- Middle gear of a belt winch: takes drive from a motor pinion and passes it to the winch's spool.
- Teeth: module 1.5, 25 degree pressure angle. Pinion 14 teeth, 22.5 mm away; spool 86 teeth, 76.5 mm away.
- Pinion torque is 2 N m, or 2.5 at the current limit, in both directions at 60 rpm.
- It is pressed on an 8.52 mm shaft seat, against a shoulder at z 0. The spool's teeth reach z 6.5.
- A fixed bearing pad, 16 mm across, comes down round the shaft to z 5.4.
- Greased, but sawdust gets in.
- 8,000 a year.

The two centre distances fix 16 teeth: 1.5 x (14 + 16) / 2 = 22.5 mm and 1.5 x (86 + 16) / 2 = 76.5 mm.

The bearing pad is in the way of a full-width gear. A flat one would have to stop at about 4.9 mm. Instead the upper face has a recess, 16.6 mm across and 1.6 mm deep, that takes in the pad with 0.5 mm to spare. The teeth outside it keep their full 6.5 mm.

At the limit the tooth force is 2.5 / 0.0105 = 238 N. Spread over width and module, with a form factor of about 3, that bends the teeth with 238 / (6.5 x 1.5) x 3 = 73 MPa, and the rounded roots help. Hardened sintered steel carries this and resists dusty grease.

Pressing suits the shape, as teeth and recess both lie along the stroke. The bore is ground to 8.5 mm after hardening, for a press fit of 0.02 mm.

The model, in CadQuery:

```python
"""Idler. Recessed round the upper bearing's pad, so that its teeth are as wide as the spool's."""

import math
import cadquery as cq

ARM_H = 21.8
MODULE = 1.5
PRESSURE_ANGLE = 25
IDLER_TEETH = 16
STEEL_BACKLASH = 0.1
GEAR_Z = 12
GEAR_W = 6.5
IDLER_BORE = 8.5
BEARING_W = 3.5
BEARING_Z = 0.9
PAD_Z = BEARING_Z + BEARING_W
PAD_R = 8
END_FLOAT = 0.2


def polar(radius, angle):
    return radius * math.cos(math.radians(angle)), radius * math.sin(math.radians(angle))


UPPER_SHOULDER = ARM_H - PAD_Z - END_FLOAT
IDLER_RECESS_D, IDLER_WEB = 2 * PAD_R + 0.6, UPPER_SHOULDER - GEAR_Z - 0.3


def gear_outline(teeth, backlash):
    """Involute teeth with fully rounded roots, the first on +x."""
    pitch_r = MODULE * teeth / 2
    base, root, tip = pitch_r * math.cos(math.radians(PRESSURE_ANGLE)), pitch_r - 1.25 * MODULE, pitch_r + MODULE
    involute = lambda r: math.sqrt(max((r / base) ** 2 - 1, 0)) - math.acos(min(base / r, 1))
    half = lambda r: math.degrees((math.pi * MODULE / 2 - backlash) / (2 * pitch_r) + involute(pitch_r) - involute(r))
    start, step = max(base, pitch_r - MODULE), 360 / teeth
    outline = cq.Workplane("XY").moveTo(*polar(start, -half(start)))
    for angle in (k * step for k in range(teeth)):
        flank = lambda r, side: polar(r, angle + side * half(r))
        outline = (
            outline.threePointArc(flank(pitch_r, -1), flank(tip, -1))
            .lineTo(*flank(tip, 1))
            .threePointArc(flank(pitch_r, 1), flank(start, 1))
            .threePointArc(polar(root, angle + step / 2), polar(start, angle + step - half(start)))
        )
    return outline.close()


idler = (
    gear_outline(IDLER_TEETH, STEEL_BACKLASH)
    .extrude(GEAR_W)
    .faces(">Z")
    .workplane(origin=(0, 0, 0))
    .cboreHole(IDLER_BORE, IDLER_RECESS_D, GEAR_W - IDLER_WEB)
)

result = idler
```
